This is the outboard half of a small gearbox housing, 80,000 a year, for a robot car's wheel drive. Datum: output axis and joint plane; x toward the nose, z outboard.

- A plastic output shaft, 5.4 mm, runs in it at the origin and loads it with 51 N at worst. Its thrust collar ends at z 7.2.
- A fixed 2 mm steel pin at x -11.15 ends at z 7.4. The gear on it has its hub face at z 5.05.
- The largest gear has a radius of 9.35 mm about the output axis.
- The motor lies along x in the joint plane, front face at x -26.15: 20.1 mm round, flats 15.1 mm apart, front boss 6.15 mm.
- A strap with 5 mm wide windows pulls the motor in, and must catch at x -31.5.
- M3 screws pass at x -20.5, y ±8.75. A flat plate lies on the face at z 8.7, from x -26.25 to -14.75.
- A deck lies 12.2 mm from the axis, above or below, as the drive is used both ways up. Nuts on those screws, 5.5 mm across flats, must turn beside it.

The other half closes on the joint plane and must line up with the bearings.

Bearing, pin seat, motor seat and screw bosses in one thin shell call for injection moulding; ABS is tough and cheap. It is an open tray, drafted 1 degree from the joint, with walls of 1.3 mm.

The shaft runs directly in a 5.6 mm bore. A 0.2 mm ring thickens the wall there, and 51 N on 5.4 x 1.2 mm is 8 MPa, for brief loads. The pin stands in a boss that ends at z 5.1, just behind the gear's hub.

Half a collar, 1 mm thick, holds the motor with 0.3 mm of play and lies flush with the outboard face. A ramped hook with a 0.4 mm lip catches the strap; a window under the lip lets the mould's steel through, so no slide is needed.

The body is 23 mm high, with 0.7 mm ribs on both sides that bear on the deck and keep it clear of the nuts. Four 1.6 mm pegs line up the other half, and two bosses near the motor take self-tapping screws.

CAD program (FreeCAD, mm):

```python
"""Gear case. The outboard half. It has the pegs and takes the case screws; the pin is shut in between it and the cover."""

import math

import FreeCAD as App
import Part
from FreeCAD import Vector

DRAFT, PIN_DRAFT = 1, 0.6       # of walls; of core pins and ribs
LEAN, PIN_LEAN = math.tan(math.radians(DRAFT)), math.tan(math.radians(PIN_DRAFT))
LEAD_IN = 0.3
ROOT_R = 0.4                    # inside corners of the mouldings
PLAY = 0.2
SNUG = 0.05
CASE_NOSE, CASE_REAR, CASE_H, CASE_HALF, CASE_WALL = 11.5, -26, 23, 9.5, 1.3
CASE_NOSE_R, CASE_EDGE_R = 4.5, 0.5
CASE_L = CASE_NOSE - CASE_REAR
CASE_MIDDLE = (CASE_NOSE + CASE_REAR) / 2
SEATS_X, SEAT_W, SEAT_H = (-24.5, 6), 1.2, 0.7          # ribs that bear on the deck, and leave the upper nut room to turn
LUG_L, LUG_W, LUG_HOLE_D = 5, 5, 2.8
MOUNT_X, MOUNT_PITCH, MOUNT_HOLE_D, MOUNT_BOSS_D = -20.5, 17.5, 3.2, 5.2      # TT gear motor pattern, M3
CASE_SCREW_X, CASE_SCREW_PITCH, CASE_SCREW_BOSS_D = -23.2, 11.6, 5.2
CASE_PILOT_D = 1.35
PEGS = ((8.8, 8.8), (-24, 9.5))
PEG_D = 1.6
PEG_L = 2
NOSE_POST_AT, NOSE_POST_D = 9.4, 5.2
COLLAR_END, COLLAR_WALL = -36.5, 1
COLLAR_PLAY, BOSS_PLAY = 0.3, 0.15                      # round the motor's can and its front boss
HOOK_X, HOOK_W, HOOK_L, HOOK_H, HOOK_LIP = -31.5, 4.5, 3.5, 2.3, 0.4
HOOK_GAP, HOOK_WINDOW = 1.3, 1.2                        # under its lip: for the strap; through the collar, for the mould's steel
BEARING_RING_D, BEARING_RING_H = 7.6, 0.2
PIN_HOLE_D = 2.1
PIN_BOSS_D = 4.6
COARSE_MODULE = 0.75
PINION_TEETH, WHEEL_TEETH = 10, 20
CLOSING = 0.1                                           # the spindles stand this much closer, since load opens the bearings' play
PIN_X = CLOSING - COARSE_MODULE * (PINION_TEETH + WHEEL_TEETH) / 2
CROWN_Z = (-5.05, -4.45, -3.15, 1.6)                    # of the gear on the pin: hub, disc, pinion, top; from the motor's axis, positive inboard, against z here
SHAFT_D = 5.4
MOTOR_D = 20.1
MOTOR_FLATS = 15.1
FRONT_BOSS = (6.15, 1.7)
COLLAR_FLAT = (MOTOR_FLATS + COLLAR_PLAY) / 2 + COLLAR_WALL
JOINT_Z = COLLAR_FLAT - CASE_HALF
CASE_DEPTH = CASE_HALF + JOINT_Z
ORIGIN, X_AXIS, Y_AXIS, Z_AXIS = Vector(0, 0, 0), Vector(1, 0, 0), Vector(0, 1, 0), Vector(0, 0, 1)


def both_sides(*points):
    return [(x, side * y) for x, y in points for side in (1, -1)]


MOUNT_HOLES = both_sides((MOUNT_X, MOUNT_PITCH / 2))
CASE_SCREWS = both_sides((CASE_SCREW_X, CASE_SCREW_PITCH / 2))


def flatted(d, flats, x):
    """The outline of a circle round the x axis with two flats, which face along z."""
    r, h = d / 2, flats / 2
    w = math.sqrt(r ** 2 - h ** 2)
    a, b, c, e = Vector(x, w, -h), Vector(x, w, h), Vector(x, -w, h), Vector(x, -w, -h)
    return Part.Wire([
        Part.Arc(a, Vector(x, r, 0), b).toShape(),
        Part.LineSegment(b, c).toShape(),
        Part.Arc(c, Vector(x, -r, 0), e).toShape(),
        Part.LineSegment(e, a).toShape(),
    ])


def drafted_block(length, width, height, lean):
    """A block that stands centred on the origin, with its four walls leaning inward."""
    inset = height * lean
    block = Part.makeWedge(-length / 2, 0, -width / 2, inset - width / 2, inset - length / 2,
                           length / 2, height, width / 2, width / 2 - inset, length / 2 - inset)
    return block.rotated(ORIGIN, X_AXIS, 90)


def prism_across(width, *points):
    """A prism of that width, centred across y, from points in x and z."""
    outline = [Vector(x, -width / 2, z) for x, z in points]
    return Part.Face(Part.makePolygon(outline + outline[:1])).extrude(Vector(0, width, 0))


def gear_room(depth):
    """The room for the gears in a half of the case of that depth."""
    floor = depth - CASE_WALL
    room = drafted_block(CASE_L - 2 * CASE_WALL, CASE_H - 2 * CASE_WALL, floor, LEAN).translated(Vector(CASE_MIDDLE, 0, 0))
    # posts for the pegs, bosses for the mounting and case screws
    posts = []
    for places, d in ((both_sides((NOSE_POST_AT, NOSE_POST_AT)), NOSE_POST_D), (both_sides(PEGS[1]), MOUNT_BOSS_D),
                      (MOUNT_HOLES, MOUNT_BOSS_D), (CASE_SCREWS, CASE_SCREW_BOSS_D)):
        for x, y in places:
            post = Part.makeCone(d / 2, d / 2 + floor * LEAN, floor)
            # the seam goes to the outer side, where it is buried
            post = post.rotated(ORIGIN, Z_AXIS, 90 if y > 0 else -90)
            posts.append(post.translated(Vector(x, y, 0)))
    room = room.cut(posts).removeSplitter()
    return room.makeFillet(ROOT_R, [e for e in room.Edges if e.CenterOfMass.z > floor - 0.01])


def motor_pocket():
    """The room for the motor in the collar, and the seat of its front boss, each with a lead-in."""
    d, flats, seat = MOTOR_D + COLLAR_PLAY, MOTOR_FLATS + COLLAR_PLAY, (FRONT_BOSS[0] + BOSS_PLAY) / 2
    pocket = Part.Face(flatted(d, flats, COLLAR_END)).extrude(Vector(CASE_REAR + 1 - COLLAR_END, 0, 0))
    inset = 2 * math.tan(math.radians(20))
    mouth = Part.makeLoft([
        flatted(d + 2 * LEAD_IN, flats + 2 * LEAD_IN, COLLAR_END),
        flatted(d + 2 * LEAD_IN - 2 * inset, flats + 2 * LEAD_IN - 2 * inset, COLLAR_END + 2),
    ], True, True)
    pocket = pocket.fuse(mouth).common(prism_across(
        2 * CASE_H,
        (CASE_REAR + CASE_H * LEAN, -CASE_H), (CASE_REAR - CASE_H * LEAN, CASE_H),
        (2 * COLLAR_END, CASE_H), (2 * COLLAR_END, -CASE_H)))
    boss_seat = Part.makeCylinder(seat, 3 * CASE_WALL, Vector(0, 0, -1.5 * CASE_WALL))
    boss_lead_in = Part.makeCone(seat + 2 * LEAD_IN, seat, 2 * LEAD_IN, Vector(0, 0, -LEAD_IN))
    return pocket.fuse([s.rotated(ORIGIN, Y_AXIS, 90).translated(Vector(CASE_REAR, 0, 0)) for s in (boss_seat, boss_lead_in)])


def case_half(depth):
    """What the case and its cover share: a tray, open toward -z at the joint, with half of the motor collar and of the nose lug."""
    collar = Part.Face(flatted(MOTOR_D + COLLAR_PLAY + 2 * COLLAR_WALL, 2 * COLLAR_FLAT, COLLAR_END))
    collar = collar.extrude(Vector(CASE_REAR + 1 - COLLAR_END, 0, 0))
    collar = collar.common(prism_across(
        2 * CASE_H, (COLLAR_END, 0), (0, 0), (0, CASE_H), (COLLAR_END + CASE_H * LEAN, CASE_H)))

    half = drafted_block(CASE_L, CASE_H, depth, LEAN).translated(Vector(CASE_MIDDLE, 0, 0))
    # round corners at the nose, whose radius shrinks with the draft
    corners, rounds = [], []
    for side, turn in ((1, 0), (-1, -90)):
        at = Vector(CASE_NOSE - CASE_NOSE_R, side * (CASE_H / 2 - CASE_NOSE_R), 0)
        corner = Part.makeBox(2 * CASE_NOSE_R, 2 * CASE_NOSE_R, depth)
        quarter = Part.makeCone(CASE_NOSE_R, CASE_NOSE_R - depth * LEAN, depth, ORIGIN, Z_AXIS, 90)
        corners.append(corner.rotated(ORIGIN, Z_AXIS, turn).translated(at))
        rounds.append(quarter.rotated(ORIGIN, Z_AXIS, turn).translated(at))
    half = half.cut(corners).fuse(rounds).removeSplitter()
    half = half.makeFillet(CASE_EDGE_R, [e for e in half.Edges
                                         if e.CenterOfMass.z > depth - 0.01 and e.CenterOfMass.x > CASE_REAR + 1])
    # seat ribs on both sides, since a drive is hung either way up
    seats = [drafted_block(SEAT_W, 2 * SEAT_H, depth - 2 * CASE_EDGE_R, PIN_LEAN).translated(Vector(x, y, 0))
             for x, y in both_sides(*[(x, CASE_H / 2) for x in SEATS_X])]
    lug = Part.makeBox(2 * LUG_L, LUG_W, CASE_WALL, Vector(CASE_NOSE - LUG_L, -LUG_W / 2, 0))
    lug = lug.makeFillet(CASE_EDGE_R, [e for e in lug.Edges if e.BoundBox.ZLength > CASE_WALL / 2])
    bearing_ring = Part.makeCylinder(BEARING_RING_D / 2, BEARING_RING_H, Vector(0, 0, depth))
    half = half.fuse([collar, lug, bearing_ring] + seats).removeSplitter()
    half = half.cut(gear_room(depth))
    half = half.cut(motor_pocket())
    # hook for the strap, with a ramp, and a window under its lip for the mould's steel
    lip_z = COLLAR_FLAT + HOOK_GAP
    hook = prism_across(
        HOOK_W,
        (HOOK_X - HOOK_L, COLLAR_FLAT), (HOOK_X, COLLAR_FLAT), (HOOK_X, lip_z), (HOOK_X + HOOK_LIP, lip_z),
        (HOOK_X + HOOK_LIP, COLLAR_FLAT + HOOK_H), (HOOK_X - 1, COLLAR_FLAT + HOOK_H))
    half = half.fuse(hook).removeSplitter()
    cuts = [Part.makeBox(HOOK_WINDOW, HOOK_W, 2 * COLLAR_WALL, Vector(HOOK_X, -HOOK_W / 2, COLLAR_FLAT - 2 * COLLAR_WALL))]
    half = half.cut(cuts)
    # output bearing with its lead-in, mounting holes
    half = half.cut(Part.makeCylinder((SHAFT_D + PLAY) / 2, 2 * depth))
    half = half.cut(Part.makeCone((SHAFT_D + PLAY) / 2 + LEAD_IN, (SHAFT_D + PLAY) / 2, LEAD_IN, Vector(0, 0, depth - CASE_WALL)))
    half = half.cut([Part.makeCone(MOUNT_HOLE_D / 2 + depth * PIN_LEAN, MOUNT_HOLE_D / 2, depth, Vector(x, y, 0))
                     for x, y in MOUNT_HOLES])
    half = half.cut(Part.makeCylinder(LUG_HOLE_D / 2, CASE_WALL, Vector(CASE_NOSE + LUG_L / 2, 0, 0)))
    return half.removeSplitter()


boss_top, floor = SNUG - CROWN_Z[0], CASE_DEPTH - CASE_WALL
case = case_half(CASE_DEPTH)
pin_at = Vector(PIN_X, 0, boss_top)
case = case.fuse(Part.makeCone(PIN_BOSS_D / 2, PIN_BOSS_D / 2 + 0.1, floor - boss_top, pin_at)).removeSplitter()
case = case.cut(Part.makeCylinder(PIN_HOLE_D / 2, floor - boss_top, pin_at))
case = case.cut(Part.makeCone(PIN_HOLE_D / 2 + LEAD_IN, PIN_HOLE_D / 2, LEAD_IN, pin_at))
case = case.fuse([Part.makeCylinder(PEG_D / 2, PEG_L, Vector(x, y, -PEG_L)) for x, y in both_sides(*PEGS)]).removeSplitter()
case = case.makeChamfer(LEAD_IN, [e for e in case.Edges if e.CenterOfMass.z < 0.01 - PEG_L])
case = case.cut([Part.makeCylinder(CASE_PILOT_D / 2, CASE_DEPTH, Vector(x, y, 0)) for x, y in CASE_SCREWS])
# lead-ins for the motor screws, which enter from this side
case = case.cut([Part.makeCone(MOUNT_HOLE_D / 2, MOUNT_HOLE_D / 2 + LEAD_IN, LEAD_IN, Vector(x, y, CASE_DEPTH - LEAD_IN))
                 for x, y in MOUNT_HOLES])

result = case
Part.show(result)
```
